Beside the needle that feeds solder wire we want a jet of air at the joint. Design the pipe that delivers it.

A clamp block holds it parallel to the wire guide, axes 11 mm apart, in a groove for 3 mm round tube; the block is 11 mm long. The needle ends 35 mm ahead of the block's front face. The technician slides and turns the pipe in the block. When set for work, its mouth has to stay at least 10 mm behind the needle's end, to clear the board, and the jet should cross the wire's line no more than 20 mm past that end. At the back, a hose fitting takes the outer 2.5 mm of the tube. Air is up to 8 bar, and the mouth sits near a hot iron.

Hot surroundings and a 3 mm groove point to stainless tube: 304, 3 mm outside with a 0.5 mm wall, cut and bent. At 0.8 MPa the hoop stress is 0.8 × 2/(2 × 0.5) = 1.6 MPa, so the wall is there for stiffness and bending.

A straight 55.5 mm comes first. It covers the fitting, the block and the range of sliding. Then a single bend of 14° at 12 mm radius, four tube diameters, turns the jet toward the wire, and 9.5 mm of straight tube steadies the direction.

From the bend the jet needs 11/tan 14° = 44 mm to reach the wire's line. With the tail 40 mm behind the block's rear face, the mouth lies 18 mm behind the needle's end and the jet crosses 15 mm past it.

CAD program (CadQuery, mm):

```python
"""Air pipe."""

import math
import cadquery as cq

TUBE_D = 3
TUBE_WALL = 0.5
AIR_STRAIGHT = 55.5
AIR_BEND = 14
AIR_R = 12
AIR_MOUTH = 9.5


def air_path():
    bend = math.radians(AIR_BEND)
    return (
        cq.Workplane("XZ")
        .lineTo(0, AIR_STRAIGHT)
        .tangentArcPoint((-AIR_R * (1 - math.cos(bend)), AIR_R * math.sin(bend)), relative=True)
        .line(-AIR_MOUTH * math.sin(bend), AIR_MOUTH * math.cos(bend))
        .wire()
    )


pipe = (
    cq.Workplane("XY")
    .circle(TUBE_D / 2)
    .circle(TUBE_D / 2 - TUBE_WALL)
    .sweep(air_path())
)

result = pipe
```
